A cable chain rolls out and back beside a gantry as it travels. Its lower run needs a shelf. Datum: the front post's centre, measuring rearward, and the outer side face of the posts' caps.

- Two posts, at 0 and 830. Each cap has two M4 threads in its side face, 33 in front of and behind the post's centre, 8 above the chain's underside.
- The chain is 38 wide and 24 high, with its middle 37 outward from the caps. Its fixed end is held by two M3 screws at 231, 29 and 45 outward.
- The lower run reaches back to about 1,000.
- A bundle of cables rises from below and enters the chain's front end, so the space under it must be open from 0 to 200.
- Pallets pass below, between the posts. From 500 to 580, the leads that stand up on them reach to 4.6 below the chain's underside.
- Chain and cables weigh about 1 kg.
- The folding machine takes 1,250 mm. 60 a year.

An angle does this: an upright leg to screw to the caps and a flat one for the chain to lie on. In 1.5 mm DC01, laser-cut and folded once, it is 1,040 mm long and fits the folding machine. It is powder coated.

The floor is 58 mm wide, 2 mm past the chain's outer edge. The upright leg stands 24 mm above it, as high as the chain, and gives the shelf its stiffness. Between the inner screws, 764 mm apart, chain and shelf weigh about 0.019 N/mm. The upright leg alone has 1.5 x 25.5³ / 12 = 2,070 mm⁴ and sags 0.2 mm.

At the front, the floor is cut back to a 16 mm strip as far as 210 mm behind the post, so the cables can rise into the chain. Behind that, two 3.4 mm holes hold the chain's fixed end.

The floor's underside passes 4.6 - 1.5 = 3.1 mm above the pallets' leads, less the sag. That is why the stiffening leg stands up: nothing may hang below the floor there.

The part in build123d (millimetres):

```python
"""Chain shelf."""

import math
from build123d import *

CLEAR = {3: 3.4, 4: 4.5, 5: 5.5, 6: 6.6, 8: 9, 10: 11}  # clearance holes, ISO 273
SHEET = 1.5  # the sheet's thickness; the inside radius is the same
SIDES = (-1, 1)
DECK_Z = 650
POST, POST_H, POST_X, POST_Y = 80, 310, 280, (-420, 410)
CAP_SIDE_HOLES = [(-33, 9), (33, 9)]
CHAIN_H = 24
CHAIN_PITCH = 32
CHAIN_HOLES = [(CHAIN_PITCH / 2, s * 8) for s in SIDES]
Y_CHAIN_X = -357
Y_CHAIN_FROM = -205
Y_CHAIN_Z = 961
CUT = Mode.SUBTRACT


def plane(axis, level):
    """The sketch plane square to an axis. Its points are (y, z) on x, (x, z) on y and (x, y) on z."""
    return {"x": Plane.YZ.offset(level), "y": Plane.XZ.offset(-level), "z": Plane.XY.offset(level)}[axis]


def outline(points, radius=0.0):
    """A sketch of a polygon. A point's third number rounds that corner; radius rounds the others."""
    corners = []
    for k, point in enumerate(points):
        here, r = Vector(point[:2]), point[2] if len(point) > 2 else radius
        back, on = ((Vector(points[i][:2]) - here).normalized() for i in (k - 1, (k + 1) % len(points)))
        if r:
            half = math.radians(back.get_angle(on)) / 2
            run = r / math.tan(half)
            corners.append((here + back * run, here + (back + on).normalized() * (r / math.sin(half) - r), here + on * run))
        else:
            corners.append((here,))
    edges = []
    for last, corner in zip(corners[-1:] + corners, corners):
        if (last[-1] - corner[0]).length > 1e-6:
            edges.append(Edge.make_line(last[-1], corner[0]))
        if len(corner) == 3:
            edges.append(Edge.make_three_point_arc(*corner))
    return Face(Wire(edges))


def pad(sketch, axis, a, b, at=((0, 0),), mode=Mode.ADD):
    """Extrudes a sketch from a to b along an axis, once at each point."""
    way = {"x": (1, 0, 0), "y": (0, 1, 0), "z": (0, 0, 1)}[axis]
    faces = [plane(axis, min(a, b)) * Pos(*p) * face for p in at for face in sketch.faces()]
    extrude(faces, abs(b - a), dir=way, mode=mode)


def block(x0, x1, y0, y1, z0, z1, mode=Mode.ADD):
    with Locations(((x0 + x1) / 2, (y0 + y1) / 2, (z0 + z1) / 2)):
        Box(abs(x1 - x0), abs(y1 - y0), abs(z1 - z0), mode=mode)


def boss(d, axis, a, b, at=((0, 0),), mode=Mode.ADD):
    pad(Face(Wire.make_circle(d / 2)), axis, a, b, at, mode)


def holes(d, axis, a, b, at=((0, 0),)):
    boss(d, axis, a, b, at, CUT)


def bent(path, t=SHEET):
    """The section of a folded sheet: path is one of its faces, the metal lies to the left, the inside radius is t."""
    points = [Vector(p) for p in path]
    ways = [(b - a).normalized() for a, b in zip(points, points[1:])]
    near, far = [], []
    for point, before, after in zip(points, ways[:1] + ways, ways + ways[-1:]):
        left = Vector(-before.Y - after.Y, before.X + after.X) / (1 + before.dot(after))
        turn = before.cross(after).Z
        radii = (0, 0) if abs(turn) < 1e-6 else (2 * t, t) if turn > 0 else (t, 2 * t)
        near.append((point.X, point.Y, radii[0]))
        far.append((point.X + t * left.X, point.Y + t * left.Y, radii[1]))
    return outline(near + far[::-1])


def shifted(points, by):
    return [(a + by[0], b + by[1]) for a, b in points]


PIECES = {}
DC01 = "steel DC01"


def listed(name, **entry):
    PIECES[name] = entry
    return lambda function: function


def made(name, material, finish, **more):
    return listed(name, folder=name.lower().replace(" ", "_"), material=material, finish=finish, **more)


@made("Chain shelf", DC01, "black paint")
def make_chain_shelf():
    """Carries the lower run of the Y cable chain, on the outer side faces of the left post caps.

    x = 0 is those faces, and outward is -x. y runs rearward from 420 behind the front post's centre. z = 0 is the chain's underside.
    """
    middle = Y_CHAIN_X + POST_X + POST / 2
    with BuildPart() as p:
        pad(bent([(-SHEET, CHAIN_H), (-SHEET, 0), (middle - 21, 0)]), "y", POST_Y[0] - POST / 2, POST_Y[1] + 170)
        block(middle - 21, -16, POST_Y[0] - POST / 2, Y_CHAIN_FROM - 5, -SHEET, 0, CUT)
        holes(CLEAR[4], "x", -SHEET, 0, [at for y in POST_Y for at in shifted(CAP_SIDE_HOLES, (y, DECK_Z + POST_H - Y_CHAIN_Z))])
        holes(CLEAR[3], "z", -SHEET, 0, [(middle + across, Y_CHAIN_FROM + along) for along, across in CHAIN_HOLES])
    return p.part


result = make_chain_shelf()
```
